A gas grill's wide fat tray slides out at the front. One of these parts on each side carries it and keeps it from tipping.

Datum: the inner corner of the sheet guide that the part is welded into, at the guide's front end.
- The guide has a floor and an upright wall and is 419.5 mm long, with a wall across its rear end. Two tabs on the upright lie with their undersides 25 mm above the floor.
- The tray's side is 20 mm high and runs 3 mm from the upright. Its underside runs within 2 mm of the floor.
- Fat drips 30.5 mm from the upright and must fall into the tray.
- The tray must find its way in from 4 mm aside or 6 mm high or low. There is 60 mm free in front of the guide.
- Drawn 280 mm with 5 litres of fat, the tray presses about 100 N down at the mouth and 50 N up at its rear edge, on each side.
- Hot fat, washing water; 3,000 a year.

The tray pushes down at the mouth and up at its rear, so the part has to hold it from both sides. A channel does that in one piece. I make it of 1.5 mm 304, laser cut and braked, because it is welded into a stainless guide and lives in fat.

It is 25 mm high, to sit between the floor and the tabs, which hold it in place for welding. Inside, 22 mm leaves the 20 mm tray 2 mm of play, and the web leaves 1.5 mm at the side. The flanges are 20 mm wide, so the fat falls 10.5 mm clear of their edges. The upward load acts close to the web, where the flange hardly bends.

Three tongues at the mouth flare out by 20 degrees. Those above and below are 20 mm long and open the mouth by 20 x sin 20° = 6.8 mm each. The side one is 12 mm long and gives 4.1 mm. They are bent from the same blank.

CAD program (FreeCAD, mm):

```python
"""Tray track, as on the right. x = 0 is the web's outer face, z = 0 is half its height, and y runs to the rear.
The datum, the guide's inner corner at its front end, lies at (0, 45, -12.5)."""

from math import cos, radians, sin, tan
import FreeCAD as App
import Part
from FreeCAD import Vector

T = 1.5
BOX_BACK = 466
TRACK_W, TRACK_H, TRACK_FRONT, FLARE, FLARE_L, SIDE_FLARE_L = 20, 25, 43, 20, 20, 12


def step(point, angle, length):
    return point[0] + length * cos(radians(angle)), point[1] + length * sin(radians(angle))


FRONT = Vector(0, -1, 0)
RIGHT = Vector(1, 0, 0)
LEFT = Vector(-1, 0, 0)
UP = Vector(0, 0, 1)


def tongue(origin, across, width, length):
    """A tongue that runs straight for 2 mm and then flares, with a bend of inner radius T."""
    inward = FRONT.cross(across)
    start = origin - across * (width / 2)

    def at(point):
        return start + FRONT * point[0] + inward * point[1]

    setback = T * tan(radians(FLARE / 2))
    bend_end = step((2, 0), -FLARE, setback)
    bend_centre = (2 - setback, -T)
    tip = step((2, 0), -FLARE, length)
    outer_tip = step(tip, 90 - FLARE, T)
    outer_bend_end = step(bend_end, 90 - FLARE, T)
    middle = 90 - FLARE / 2
    edges = [
        Part.LineSegment(at((0, 0)), at((2 - setback, 0))),
        Part.Arc(at((2 - setback, 0)), at(step(bend_centre, middle, T)), at(bend_end)),
        Part.LineSegment(at(bend_end), at(tip)),
        Part.LineSegment(at(tip), at(outer_tip)),
        Part.LineSegment(at(outer_tip), at(outer_bend_end)),
        Part.Arc(at(outer_bend_end), at(step(bend_centre, middle, 2 * T)), at((2 - setback, T))),
        Part.LineSegment(at((2 - setback, T)), at((0, T))),
        Part.LineSegment(at((0, T)), at((0, 0))),
    ]
    profile = Part.Wire([edge.toShape() for edge in edges])
    return Part.Face(profile).extrude(across * width)


def rounded_bar(width, height, length, radius):
    """A bar along y from the track's open side, with its two edges towards the web rounded."""
    bar = Part.makeBox(width, length, height, Vector(-TRACK_W, TRACK_FRONT, -height / 2))
    corners = [
        edge
        for edge in bar.Edges
        if edge.BoundBox.XMin > -TRACK_W + width / 2 and edge.BoundBox.YLength > length / 2
    ]
    return bar.makeFillet(radius, corners)


half, flat = TRACK_H / 2, TRACK_W - 2 * T
tongues = [((-TRACK_W + flat / 2, -half), RIGHT, flat, FLARE_L), ((-TRACK_W + flat / 2, half), LEFT, flat, FLARE_L), ((0, 0), UP, TRACK_H - 4 * T, SIDE_FLARE_L)]

length = BOX_BACK - T - TRACK_FRONT
channel = rounded_bar(TRACK_W, TRACK_H, length, 2 * T)
inside = rounded_bar(TRACK_W - T, TRACK_H - 2 * T, length, T)
track = channel.cut(inside)

for (x, z), across, width, flare_length in tongues:
    track = track.fuse(tongue(Vector(x, TRACK_FRONT, z), across, width, flare_length))

result = track.removeSplitter()
Part.show(result)
```
